- The column carries a robot's turning torso and hides its supply connections. One per robot, 200 a year, indoors.
- Datum: floor under the turning axis; x to the side, y forward, z up.
- Below: a steel foot, top at z = 25, oval 410 × 458 mm centred on y = −59, its outer 12 mm rounded. M10 screws come up at (±60, 116), (±146, 16), (±146, −134), (±60, −232), with 16 mm for thread.
- Above: the waist drive sits at z = 895. Its body is 121 mm across and hangs 51 mm down; its flange is 146 mm. Twelve M5 screws on a 132 mm circle, the first 15° from the front, reach 8 mm in; a 3 mm pin sits on the same circle at +x.
- The torso's neck above is 240 mm round. A zero mark on its rear, at x = 0, lines up with one on the column.
- Inside: a panel 160 mm wide and 460 mm high stands on the foot, facing the rear at y = −15. Its connections, at z = 91 to 300, and the drive's plugs at z = 845 need a hand's access. So do eight M16 screws that anchor the foot once the column is on it, at (±66, −88), (±112, −88), (±118, −38) and (±106, 12). The supply cables come up through a 90 mm hole in the foot at (0, −70).
- Loads: 1.25 kN m at the top, 2.2 kN m at the foot.

A column that is round at the top and a wide oval at the foot would need many formed plates if welded. Sand casting gives the flare in one piece, and cast iron adds stiffness and damping under arms that start and stop.

The outside follows the 240 mm neck at the waist and grows to 382 × 434 mm at the foot, which makes room for the panel. The wall is 13 mm. The bottom flange is 26 mm thick because the M10 threads are 19 mm deep with drill run-out beyond. The deck under the drive is 24 mm, bored 121 mm right through so that the drive hangs inside.

Two rear windows give access: 120 × 250 mm at the panel and 100 × 104 mm just below the drive's plugs. Each lies in a milled flat with M4 threads for a cover. The low recess has 5° of draft. Edges of the top rim and upper notch that a hand meets are broken 0.4 mm. So are the edges of both windows where the milled flats cut them: left sharp, they could cut the hands and cables that pass there.

CAD program (FreeCAD, mm):

```python
"""Pedestal."""

import math
import FreeCAD as App
import Part
from FreeCAD import Vector

WAIST_HEIGHT = 895
LEAD_IN = 0.5
EDGE_BREAK = 0.4  # on cut edges that a hand meets
PITCH = {4: 0.7, 5: 0.8, 10: 1.5}
LARGE = dict(mount_pcd=132, ring=29, screw=5, flange=8, body_d=121, mount_screw=45)
MOUNT_HOLES = 12
DOWEL_D, DOWEL_LENGTH = 3, 8
FOOT = 25
FOOT_Y = -59
COLUMN = [(FOOT, 191, 158, -276, 2), (120, 180, 150, -250, 2), (200, 168, 145, -224, 2), (300, 153, 138, -192, 2), (400, 140, 132, -164, 2), (500, 131, 126, -142, 2),
          (600, 125, 122, -128, 2), (700, 122, 120, -121, 2), (800, 120, 120, -120, 2), (WAIST_HEIGHT, 120, 120, -120, 2)]
COLUMN_WALL, COLUMN_FLANGE, COLUMN_DECK, COLUMN_MOUTH = 13, 26, 24, (140, 168)
WINDOW_WALL = 12.5  # behind the two access plates
RECESS_Y, RECESS_HALF, RECESS_Z, RECESS_DRAFT = -125, 87, (81, 396), 5
LOW_PLATE = dict(y=RECESS_Y - 2, z=240, size=(152, 294), window=(120, 250), rows=(1, 0, -1))
HIGH_PLATE = dict(y=-94, z=785, size=(136, 146), window=(100, 104), rows=(1, -1))
NOTCH_HEIGHT = HIGH_PLATE["size"][1] + 4
FOOT_SCREWS = [(side * x, y) for side in (1, -1) for x, y in ((60, 116), (146, 16), (146, -134), (60, -232))]


def polar(radius, angle, z=0):
    return Vector(radius * math.cos(math.radians(angle)), radius * math.sin(math.radians(angle)), z)


def tap(points, d, depth, into):
    """Blind threads, drilled three pitches deeper."""
    core = (d - PITCH[d]) / 2
    return [Part.makeCylinder(d / 2, depth, p, into).fuse(Part.makeCylinder(core, depth + 3 * PITCH[d], p, into)) for p in points]


def rounded_rectangle(width, height, corner, y, z):
    """An upright wire, centred on x = 0, that faces the rear."""
    arcs = []
    for k, (i, j) in enumerate(((1, 1), (-1, 1), (-1, -1), (1, -1))):
        turns = [polar(corner, 90 * k + angle) for angle in (0, 45, 90)]
        arcs.append([Vector(i * (width / 2 - corner) + p.x, y, z + j * (height / 2 - corner) + p.y) for p in turns])
    edges = []
    for arc, following in zip(arcs, arcs[1:] + arcs[:1]):
        edges += [Part.Arc(*arc).toShape(), Part.makeLine(arc[2], following[0])]
    return Part.Wire(edges)


def slot(length, width, y, z):
    """An upright slot, centred on x = 0, that faces the rear."""
    r, h = width / 2, (length - width) / 2
    a, b = Vector(r, y, z + h), Vector(-r, y, z + h)
    c, d = Vector(-r, y, z - h), Vector(r, y, z - h)
    return Part.Wire([Part.Arc(a, Vector(0, y, z + h + r), b).toShape(), Part.makeLine(b, c),
                      Part.Arc(c, Vector(0, y, z - h - r), d).toShape(), Part.makeLine(d, a)])


def slab(low, high):
    """All the space between two heights."""
    return Part.makeBox(600, 700, high - low, Vector(-300, -400, low))


def hoop(poles):
    """A smooth closed section inside its control points."""
    curve = Part.BSplineCurve()
    curve.buildFromPolesMultsKnots(poles, [1] * (len(poles) + 1), list(range(len(poles) + 1)), True, 3)
    return Part.Wire([curve.toShape()])


def even(rows, count):
    """Rows at even steps, on curves that pass through the given ones and never overshoot them."""
    steps = [math.hypot(b[0] - a[0], max(abs(v - u) for u, v in zip(a[1:], b[1:]))) for a, b in zip(rows, rows[1:])]
    rates = [[(v - u) / h for u, v in zip(a, b)] for a, b, h in zip(rows, rows[1:], steps)]
    slopes = [rates[0], *([2 * p * q / (p + q) if p * q > 0 else 0 for p, q in zip(a, b)] for a, b in zip(rates, rates[1:])), rates[-1]]
    out = []
    for i in range(count):
        s, k = i * sum(steps) / (count - 1), 0
        while k < len(steps) - 1 and s > steps[k]:
            s, k = s - steps[k], k + 1
        t, h = s / steps[k], steps[k]
        out.append([(1 + 2 * t) * (1 - t) ** 2 * a + t * (1 - t) ** 2 * h * p + t * t * (3 - 2 * t) * b + t * t * (t - 1) * h * q
                    for a, b, p, q in zip(rows[k], rows[k + 1], slopes[k], slopes[k + 1])])
    return out


def mark_pad(y, z, length):
    """A raised pad with a sunk slot, both with drafted sides."""
    draft = math.tan(math.radians(20))
    rise, sink = 5 * draft, 1.2 * draft
    pad = Part.makeLoft([rounded_rectangle(14, length + 3, 4.5, y + 5, z),
                         rounded_rectangle(14 - 2 * rise, length + 3 - 2 * rise, 4.5 - rise, y, z)], True, True)
    groove = Part.makeLoft([slot(length - 7, 4, y, z), slot(length - 7 - 2 * sink, 4 - 2 * sink, y + 1.2, z)], True, True)
    return pad.cut(groove)


def trunk_sections(rows, count, inset=0):
    """Level sections of column or neck."""
    sections = []
    for z, half, front, rear, full in even(rows, count):
        poles = []
        for k in range(48):
            across, along = math.sin(k * math.tau / 48), math.cos(k * math.tau / 48)
            reach = 1.003 / (abs(across) ** full + abs(along) ** full) ** (1 / full) if along < 0 else 1.003
            poles.append(Vector((half - inset) * across * reach, (front + rear) / 2 + ((front - rear) / 2 - inset) * along * reach, z))
        sections.append(hoop(poles[-1:] + poles[:-1]))
    return sections


def plate_screws(plate):
    return [Vector(side * (plate["size"][0] / 2 - 8), plate["y"], plate["z"] + row * (plate["size"][1] / 2 - 16))
            for side in (1, -1) for row in plate["rows"]]


def recess(grow=0):
    """The low rear recess, or grown by a wall the housing round it."""
    height, middle = RECESS_Z[1] - RECESS_Z[0], sum(RECESS_Z) / 2
    flare = grow + 170 * math.tan(math.radians(RECESS_DRAFT))
    floor = LOW_PLATE["y"] + WINDOW_WALL if grow else RECESS_Y
    pocket = Part.makeLoft([rounded_rectangle(2 * (RECESS_HALF + grow), height + 2 * grow, 6 + grow, floor, middle),
                            rounded_rectangle(2 * (RECESS_HALF + flare), height + 2 * flare, 6 + grow, RECESS_Y - 170, middle)], True, True)
    if not grow:
        seat = Part.Face(rounded_rectangle(*LOW_PLATE["size"], 6, LOW_PLATE["y"], LOW_PLATE["z"]))
        pocket = pocket.cut(seat.extrude(Vector(0, 4, 0)))
    return pocket


def pedestal_skin():
    """The column, with its machining stock at both ends."""
    rows = [(COLUMN[0][0] - 3, *COLUMN[0][1:]), *COLUMN[1:-1], (COLUMN[-1][0] + 3, *COLUMN[-1][1:])]
    return Part.makeLoft(trunk_sections(rows, 22), True, False, False, 8)


def pedestal_room():
    """The cored inside with the recess, both windows and the opening in the bottom flange"""
    room = Part.makeLoft(trunk_sections(COLUMN, 22, COLUMN_WALL), True, False, False, 8)
    room = room.common(slab(FOOT + COLUMN_FLANGE, WAIST_HEIGHT - COLUMN_DECK))
    center = Vector(0, FOOT_Y, FOOT - 5)
    mouth = Part.Ellipse(center + Vector(0, COLUMN_MOUTH[1], 0), center - Vector(COLUMN_MOUTH[0], 0, 0), center)
    room = room.fuse(Part.Face(Part.Wire([mouth.toShape()])).extrude(Vector(0, 0, COLUMN_FLANGE + 6)))
    room = room.cut(recess(COLUMN_WALL))
    height = NOTCH_HEIGHT + 2 * COLUMN_WALL
    room = room.cut(Part.makeBox(220, 50, height, Vector(-110, HIGH_PLATE["y"] + WINDOW_WALL - 50, HIGH_PLATE["z"] - height / 2)))
    openings = [recess()]
    for plate in (LOW_PLATE, HIGH_PLATE):
        window = Part.Face(rounded_rectangle(*plate["window"], 12, plate["y"] - 4, plate["z"]))
        openings.append(window.extrude(Vector(0, 26, 0)))
    return room.multiFuse(openings).removeSplitter()


pedestal = pedestal_skin().fuse(mark_pad(-122, 878, 28))
pedestal = pedestal.cut(pedestal_room())
pedestal = pedestal.common(slab(FOOT, WAIST_HEIGHT))
notch = Part.makeBox(200, 40, NOTCH_HEIGHT, Vector(-100, HIGH_PLATE["y"] - 40, HIGH_PLATE["z"] - NOTCH_HEIGHT / 2))
pedestal = pedestal.cut(notch).removeSplitter()

# the outer edges of the notch's two ledges
ledges = [HIGH_PLATE["z"] + side * NOTCH_HEIGHT / 2 for side in (1, -1)]
pedestal = pedestal.makeChamfer(EDGE_BREAK, [e for e in pedestal.Edges if e.CenterOfMass.y < HIGH_PLATE["y"] - 1
                                             and any(abs(e.CenterOfMass.z - z) < 0.01 for z in ledges)])
# the rim of the waist
pedestal = pedestal.makeChamfer(EDGE_BREAK, [e for e in pedestal.Edges if abs(e.CenterOfMass.z - WAIST_HEIGHT) < 0.01])
for plate in (LOW_PLATE, HIGH_PLATE):  # the windows' edges, while they are the only holes in the flats
    width, height = plate["window"]
    pedestal = pedestal.makeChamfer(EDGE_BREAK, [e for e in pedestal.Edges if abs(e.CenterOfMass.y - plate["y"]) < 0.01
                                                 and abs(e.CenterOfMass.x) < width / 2 + 0.1
                                                 and abs(e.CenterOfMass.z - plate["z"]) < height / 2 + 0.1])

# The machined seat of an actuator: register bore with lead-in, and dowel hole.
r = LARGE["body_d"] / 2
depth = COLUMN_DECK + 3
bore = Part.makeCylinder(r, depth + 1, Vector(0, 0, WAIST_HEIGHT - depth))
lead_in = Part.makeCone(r, r + 2 * LEAD_IN, 2 * LEAD_IN, Vector(0, 0, WAIST_HEIGHT - LEAD_IN))
pedestal = pedestal.cut(bore).cut(lead_in)
dowel_depth = DOWEL_LENGTH / 2 + 0.5
pedestal = pedestal.cut(Part.makeCylinder(DOWEL_D / 2, dowel_depth, Vector(LARGE["mount_pcd"] / 2, 0, WAIST_HEIGHT - dowel_depth)))

mount_ring = [polar(LARGE["mount_pcd"] / 2, (k + 0.5) * 360 / MOUNT_HOLES, WAIST_HEIGHT) for k in range(MOUNT_HOLES)]
threads = tap(mount_ring, LARGE["screw"], LARGE["mount_screw"] - LARGE["ring"] - LARGE["flange"] + 2, Vector(0, 0, -1))
threads += tap([Vector(x, y, FOOT) for x, y in FOOT_SCREWS], 10, 19, Vector(0, 0, 1))
for plate in (LOW_PLATE, HIGH_PLATE):
    threads += tap(plate_screws(plate), 4, 9, Vector(0, 1, 0))
pedestal = pedestal.cut(threads)

result = pedestal
Part.show(result)
```
